Base and fixed jaw of a flat wire EDM vise. Datum, in mm: x from the fixed gripping face, z outwards from the outer table bolts, h up from the table.

- Table bolts, M6 cap screws: x 10 and 110 at z 0; x 26.5, 60, 93.5 at z 7.
- Sliding jaw, 14 thick, 46.5 long: sole at z 50, outer edge z 82.5. It guides on h 11.5 and 3.97. Its hook, from z 43 to 45.77, reaches from h 2 to 3.97.
- Anchor pin, 4.88 diameter, crosses at z 42.5. Placed at x, it serves openings from x - 20.6 to x - 7.8; 0 to 90 is needed.
- Fork on the pin: legs 9.2 apart about h 7, end radius 4.5.
- Ledge plate, 2.6 thick, under the fixed jaw: M4 x 12 cap screws from above at x -5, z 56.5 and 76.5, ending flush.
- Grip 3.3 kN; pin pull 4.8 kN.
- Flushing water, sliding wear; 600 a year.

Water and wear together call for hardened stainless 420. I mill the body from plate and grind it after hardening. The fixed jaw is in one piece with the base, so no joint can shift. At its 9 mm thick root, 3.3 kN at the outer edge gives about 107 N·m / 1,260 mm³ = 85 MPa.

A channel along each face leaves a 9 mm rail that fits between the fork's legs. The lower channel is 1.5 mm deeper under a 4.2 mm lip, which the jaw's hook catches. Both run right through for the cutter and the wheel, and a 2.5 mm relief at the jaw's foot gives the wheel run-out.

One pin place covers 12.8 mm, so the ranges of 15 holes at 7.4 mm overlap. The holes are 5 mm across. Their lower mouths are chamfered to only 5.5 mm, to stay clear of the lip's root.

The table bolts' heads sink 0.5 mm below the face. The ledge screws' seats are 4.6 mm deep, so 12 mm screws end flush.

The model, in FreeCAD:

```python
"""Body. Origin: bottom left, in the middle of the thickness.

From the brief's datum: X = x + 30, Y = 7 - h, Z = z + 7.5. So the rear, at +Y, lies on the table.
"""

import FreeCAD as App
import Part
from FreeCAD import Vector

LENGTH, HEIGHT, THICK = 180, 90, 14
FIXED_JAW_L = 30
RAIL_TOP = 57.5
CHANNEL_LOW, CHANNEL_HIGH = 42, 59  # a channel along each face leaves the rail
RAIL_T = 9
LIP_T, LIP_OUT = 4.2, 1.5  # the rail's rear flank is cut back under a lip, which the jaw hooks under
ROOT_R = 0.5  # in the corners of the channels, against cracks in the quench
RAIL_CHAMFER = 0.5  # on the rail's top edges, to clear the round corner in the sliding jaw
RELIEF_D, RELIEF_AT = 2.5, (FIXED_JAW_L + 0.3, RAIL_TOP - 0.3)  # wheel run-out at the foot of the fixed jaw
HOLE_D, HOLE_CSK, HOLE_COUNT, HOLE_PITCH = 5, 6, 15, 7.4
REAR_CSK = 5.5  # the rear mouths stay clear of the lip's root
HOLE_X, HOLE_Z = 43, 50
MOUNT_D, MOUNT_CBORE, MOUNT_DEPTH = 6.6, 10.5, 6.5  # for ISO 4762 M6 table bolts
INNER_SPAN, INNER_Z = 67, 14.5
OUTER_SPAN, OUTER_Z = 100, 7.5
SCREW_CLEAR, SCREW_CBORE, SCREW_DEPTH = 4.5, 7.5, 4.6
SCREW_INSET, SCREW_SPAN, SCREW_Z = 5, 20, 74
RAIL_HOLES = [(HOLE_X + i * HOLE_PITCH, HOLE_Z) for i in range(HOLE_COUNT)]
MOUNT_HOLES = [(LENGTH / 2 - OUTER_SPAN / 2, OUTER_Z),
               *[(LENGTH / 2 + i * INNER_SPAN / 2, INNER_Z) for i in (-1, 0, 1)],
               (LENGTH / 2 + OUTER_SPAN / 2, OUTER_Z)]
FIXED_SCREWS = [(FIXED_JAW_L - SCREW_INSET, SCREW_Z + i * SCREW_SPAN / 2) for i in (-1, 1)]

FRONT = -THICK / 2
Y_AXIS = Vector(0, 1, 0)


def groove(y, top):
    box = Part.makeBox(LENGTH, THICK, top - CHANNEL_LOW, Vector(0, y, CHANNEL_LOW))
    return box.makeFillet(ROOT_R, [e for e in box.Edges if e.BoundBox.XLength > 1])


channel = groove(RAIL_T / 2, CHANNEL_HIGH)
undercut = groove(RAIL_T / 2 - LIP_OUT, RAIL_TOP - LIP_T)

body = Part.makeBox(LENGTH, THICK, RAIL_TOP, Vector(0, FRONT, 0))
body = body.fuse(Part.makeBox(FIXED_JAW_L, THICK, HEIGHT, Vector(0, FRONT, 0))).removeSplitter()
body = body.cut(channel)
body = body.cut(channel.mirror(Vector(0, 0, 0), Y_AXIS))
body = body.cut(undercut).removeSplitter()
rail_edges = [e for e in body.Edges
              if e.BoundBox.XLength > 1 and abs(e.CenterOfMass.z - RAIL_TOP) < 1e-3]
body = body.makeChamfer(RAIL_CHAMFER, rail_edges)

holes = []
for x, z in RAIL_HOLES:
    front = Vector(x, -RAIL_T / 2, z)
    rear = Vector(x, RAIL_T / 2 - LIP_OUT, z)
    holes.append(Part.makeCylinder(HOLE_D / 2, RAIL_T, front, Y_AXIS))
    holes.append(Part.makeCone(HOLE_CSK / 2, 0, HOLE_CSK / 2, front, Y_AXIS))
    holes.append(Part.makeCone(REAR_CSK / 2, 0, REAR_CSK / 2, rear, -Y_AXIS))

holes.append(Part.makeCylinder(RELIEF_D / 2, THICK, Vector(RELIEF_AT[0], FRONT, RELIEF_AT[1]), Y_AXIS))
for points, d, cbore, depth in [(MOUNT_HOLES, MOUNT_D, MOUNT_CBORE, MOUNT_DEPTH),
                                (FIXED_SCREWS, SCREW_CLEAR, SCREW_CBORE, SCREW_DEPTH)]:
    for x, z in points:
        holes.append(Part.makeCylinder(d / 2, THICK, Vector(x, FRONT, z), Y_AXIS))
        holes.append(Part.makeCylinder(cbore / 2, depth, Vector(x, FRONT, z), Y_AXIS))

for hole in holes:
    body = body.cut(hole)

result = body.removeSplitter()
Part.show(result)
```
